When the user releases a pipe cutter, its blade must swing open by itself through 102°, against grease and its own weight.

Datum: the blade's pivot axis, and the blade's middle plane.
- The blade is 2.5 mm thick. Below it, the housing floor lies 7.0 mm from the middle plane.
- A round boss on the axis is up to 15.3 mm across at the floor. The free space round it is 47 mm across.
- A fixed rib offers a face near (−6.2, −19.3).
- With the blade open, a 4 mm hole through it is centred 15 mm from the axis at 26°. Opening is anticlockwise.
- Moment on the blade: at least 50 N·mm when open, at most 150 N·mm when shut.

Make 50,000 a year.

A turn of 102° round a boss, in a gap under 6 mm high, calls for a flat torsion coil. It is coiled from 1 mm spring wire.

With the spring fitted and the blade open, the mean coil diameter is 18 mm, so the bore is 17 mm. Shutting the blade winds the coil tighter, to about 16 mm inside, still clear of the 15.3 mm boss. It is wound left-handed so that the load closes it.

About 4.3 turns at 1.05 mm pitch stand 5.5 mm high, which fits between floor and blade. With the legs counted, the rate is 206,000/(64 × 18 × 4.46) = 40 N·mm per radian, or 0.7 per degree. A preload of 90° gives 63 N·mm with the blade open, and 192° gives 134 N·mm with it shut. The wire then sees 32 × 134/π = 1370 MPa.

The program draws the spring fitted with the blade open, so already wound by those 90°. It must be coiled to its relaxed shape, with 90° less: about 4.04 turns of 19.1 mm mean diameter. Coiled as drawn, it would give no moment with the blade open, and only 71 N·mm with it shut.

One leg runs straight, 18 mm, to the rib. The other ends in a hook that turns up through the blade's hole.

The part in CadQuery (millimetres):

```python
"""Blade spring, drawn as fitted with the blade open, not relaxed.

The origin is on the pivot axis, 6.5 mm below the blade's middle plane.
Turn the part 190° anticlockwise about z to bring it to the brief's axes.
"""

from math import copysign
import cadquery as cq

BLADE_SPRING = dict(wire=1, radius=9, pitch=1.05, wound=-1545, leg=18, arm=10.5, hook=1.8)
HOOK_R = 1.5


def blade_spring(wire, radius, pitch, wound, leg, arm, hook):
    """A straight leg, the coil from the x axis upward, and a leg that ends in a hook."""
    way = copysign(1, wound)
    rise = pitch * abs(wound) / 360

    straight = cq.Workplane("XZ", origin=(radius, 0, 0)).circle(wire / 2).extrude(way * leg)

    turns = cq.Wire.makeHelix(pitch, rise, radius, lefthand=wound < 0)
    coil = cq.Workplane("XZ", origin=(radius, 0, 0)).circle(wire / 2).sweep(turns, isFrenet=True)

    # The hooked leg is drawn at the x axis, then turned to the end of the coil
    bend = (
        cq.Workplane("YZ", origin=(radius, 0, rise))
        .hLine(way * arm)
        .tangentArcPoint((way * HOOK_R, HOOK_R))
        .vLine(hook)
        .wire()
    )
    hooked = (
        cq.Workplane("XZ", origin=(radius, 0, rise))
        .circle(wire / 2)
        .sweep(bend)
        .rotate((0, 0, 0), (0, 0, 1), wound)
    )

    return straight.union(coil).union(hooked)


result = blade_spring(**BLADE_SPRING)
```
